A ball screw nut lifts a robot's tool shaft and is turned by an HTD 5M belt, 15 mm wide. We need the toothed wheel on the nut. The motor's wheel has 24 teeth and two flanges, and must turn 1.5 times for each turn of the nut. Peak torque on the nut is 3.8 N m, at up to 3,300 rpm.

Datum is the nut's lower end face, heights upward. The nut is 43.47 mm across, with six M4 threads, 9 mm deep, on a 34 mm circle in that face. A 20 mm shaft runs through it. The belt's lower edge must lie at 9 mm, and a fixed bearing flange begins at 27 mm, with the ends of its screws down to 26 mm.

Below is another wheel. Its rim reaches 4 mm and has a 72 mm recess, in which screw heads stand up to -7.8 mm. The fixed bore round everything is 96 mm. Please plan for 400 a year.

The ratio asks for 24 x 1.5 = 36 teeth, with tips 56.2 mm across. The nut needs 43.5 mm inside that, so the wheel becomes a cup that slips over the nut and puts the belt round it. Its bore is 43.5 H7, which leaves at least 0.03 mm of play. At 3.8 N m the belt pulls with only 133 N, and 6061-T6 is enough. The cup is turned, and its grooves are then milled.

Under the teeth 4.2 mm of wall remain. The cup's floor is 4 mm thick and lies against the nut's end, held by six M4 button screws. Their heads end at -6.2 mm, 1.6 mm above those of the wheel below. A 24 mm hole clears the shaft.

The belt rests on one flange, 61 mm across, from 7 to 9 mm, which leaves 3 mm over the lower wheel's rim. There is no upper flange, because the motor's wheel already guides the belt on both sides. The teeth end at 24 mm, 3 mm below the bearing and 2 mm below the ends of its screws.

CAD program (build123d, mm):

```python
"""Screw nut pulley. A cup round the lower end of the screw nut, whose end face, the datum, is at z = 33."""

import functools
import math
from build123d import *

LEAD_IN = 0.5
CLEAR = {3: 3.4, 4: 4.5, 5: 5.5, 6: 6.6, 8: 9}
SHAFT_D = 20
NUT_D = 43.5
NUT_FACE_PCD = 34
SCREW_NUT_Z = (33, 81)
BELT_PITCH = 5
BELT_W = 15
BELT_LAND = 0.57
GROOVE_DEPTH, GROOVE_R, GROOVE_FLARE, TOOTH_TIP_R = 2.16, 1.56, 7, 0.48  # HTD 5M pulley
LIFT_DRIVE = (36, 24, 80)
HIGH_BELT_Z = 42
RIM = 2.5
RIM_T = 2
RIM_BEVEL = 0.5
WEB_T = 4
WHEEL_HUB = 50
UP = (Align.CENTER, Align.CENTER, Align.MIN)
CUT = Mode.SUBTRACT


def polar(radius, degrees):
    return radius * math.cos(math.radians(degrees)), radius * math.sin(math.radians(degrees))


def circle_of(pcd, count, start=0):
    return [polar(pcd / 2, start + 360 * k / count) for k in range(count)]


def on_top(points, z):
    """Places at height z that look up."""
    return [Pos(x, y, z) for x, y in points]


def half_section(*corners):
    """Sketch for a revolve about z: (radius, z), with a third size for a chamfer, or less than 0 for a round."""
    with BuildSketch(Plane.XZ) as section:
        Polygon(*[corner[:2] for corner in corners], align=None)
        for r, z, *edge in corners:
            if edge:
                vertex = section.vertices().sort_by_distance((r, z, 0))[0]
                chamfer(vertex, edge[0]) if edge[0] > 0 else fillet(vertex, -edge[0])
    return section.sketch


def disc(d, z0, z1, at=((0, 0),), mode=Mode.ADD):
    with Locations(*on_top(at, z0)):
        Cylinder(d / 2, z1 - z0, align=UP, mode=mode)


def bore(d, z0, z1, at=((0, 0),)):
    disc(d, z0, z1, at, CUT)


def pitch_radius(teeth):
    return teeth * BELT_PITCH / (2 * math.pi)


def tip_radius(teeth):
    return round(pitch_radius(teeth) - BELT_LAND, 2)


def root_radius(teeth):
    return tip_radius(teeth) - GROOVE_DEPTH


@functools.cache
def toothed_rim(teeth, z):
    """HTD 5M grooves, the first on +x: a round root, flanks that flare, and rounded tips."""
    tip, root = tip_radius(teeth), root_radius(teeth)
    heel = Vector(root + GROOVE_R, 0) + polar(GROOVE_R, 90 + GROOVE_FLARE)
    mouth = heel + polar(GROOVE_DEPTH, GROOVE_FLARE)
    with BuildSketch(Plane.XY.offset(z)) as rim:
        Circle(tip)
        with BuildSketch(mode=Mode.PRIVATE) as groove:
            with BuildLine():
                flanks = Polyline(heel, mouth, (mouth.X, -mouth.Y), (heel.X, -heel.Y))
                ThreePointArc(flanks @ 1, (root, 0), flanks @ 0)
            make_face()
        with PolarLocations(0, teeth):
            add(groove.sketch, mode=CUT)
        fillet([v for v in rim.vertices() if math.hypot(v.X, v.Y) > tip - 0.01], TOOTH_TIP_R)
        Circle(root - 1, mode=CUT)
    return rim.sketch


def flanged_rim(teeth, z):
    """Corners for a half section: the bevelled flange that a belt's lower edge lies on, and the wall under the teeth."""
    tip, wall = tip_radius(teeth), root_radius(teeth) - 0.5
    return (tip + RIM, z - RIM_T), (tip + RIM, z - RIM_BEVEL), (tip + 0.5, z), (wall, z), (wall, z + BELT_W)


NUT_FACE_SCREWS = circle_of(NUT_FACE_PCD, 6)

seat, hub, hole = SCREW_NUT_Z[0], WHEEL_HUB / 2, SHAFT_D / 2 + 2
with BuildPart() as pulley:
    revolve(half_section((hole, seat - WEB_T), (hub, seat - WEB_T, LEAD_IN), (hub, HIGH_BELT_Z - RIM_T), *flanged_rim(LIFT_DRIVE[0], HIGH_BELT_Z),
                         (NUT_D / 2, HIGH_BELT_Z + BELT_W, LEAD_IN), (NUT_D / 2, seat), (hole, seat)), Axis.Z)
    extrude(toothed_rim(LIFT_DRIVE[0], HIGH_BELT_Z), amount=BELT_W)
    bore(CLEAR[4], seat - WEB_T, seat, NUT_FACE_SCREWS)

result = pulley.part
```
